A hinge with metal plates lies against the outer side of a patient's elbow. This part is what the elbow feels.

- Surface to cover: a level foam layer with a steel screw head flush in its middle. It is round, 30.5 mm radius about the hinge axis, with a nose 36 mm wide that ends 60 mm from the axis toward the hand.
- The metal plate under that layer has the same radius, and its nose reaches 66 mm. Its edges must not press into the arm.
- Free room: 50 mm radius round the axis, 61 mm toward the hand, and 5 mm of thickness before the hinge stands too far off the arm.
- It turns with the forearm and rubs lightly on skin or a sleeve.
- The patient may have little feeling in the arm, so no hard spot may come through.

Make five a year.

Someone with little feeling won't notice a pressure point, so the pad has to be soft, closed and wider than the metal behind it.

I use fabric-faced foam, 4 mm thick. The fabric slides on skin, and the thickness stays inside the 5 mm allowed. There is no opening for the screw: a hole would bring steel within reach of the skin, and the screw is seldom needed.

Round the axis the radius is 38 mm, 7.5 mm more than the plate's, so the foam folds over the plate's edge instead of ending on it. The nose is 46 mm wide, 5 mm more on each side, and ends level with the layer below. The plate's last 6 mm stay bare, more than 4 mm behind the pad's face. The pad's corners are rounded so that they don't lift or scratch.

The shape is flat, so it is laser-cut from sheet. Hook patches hold it, from which it peels for washing.

CAD program (CadQuery, mm):

```python
"""Elbow pad. Closed all over, so that the screw head stays covered."""

import math
import cadquery as cq

NOSE_W = 36
NOSE_CORNER = 9
NOSE_BULGE = 3
ELBOW_PAD_R = 38
ELBOW_PAD_L = 60
ELBOW_PAD_T = 4


def polar(radius, degrees, centre=(0, 0)):
    return (centre[0] + radius * math.cos(math.radians(degrees)), centre[1] + radius * math.sin(math.radians(degrees)))


def teardrop(radius, length, thickness, width=NOSE_W):
    """Round about the hinge axis, with the nose along +x, toward the hand."""
    corner = (length - NOSE_BULGE, width / 2)
    tangent = polar(radius, math.degrees(math.atan2(corner[1], corner[0]) + math.acos(radius / math.hypot(*corner))))
    return (
        cq.Workplane("XY")
        .moveTo(corner[0], -corner[1])
        .threePointArc((length, 0), corner)
        .lineTo(*tangent)
        .threePointArc((-radius, 0), (tangent[0], -tangent[1]))
        .close()
        .extrude(thickness)
        .edges("|Z")
        .edges(">X")
        .fillet(NOSE_CORNER)
    )


pad = teardrop(ELBOW_PAD_R, ELBOW_PAD_L, ELBOW_PAD_T, NOSE_W + 10)

result = pad
```
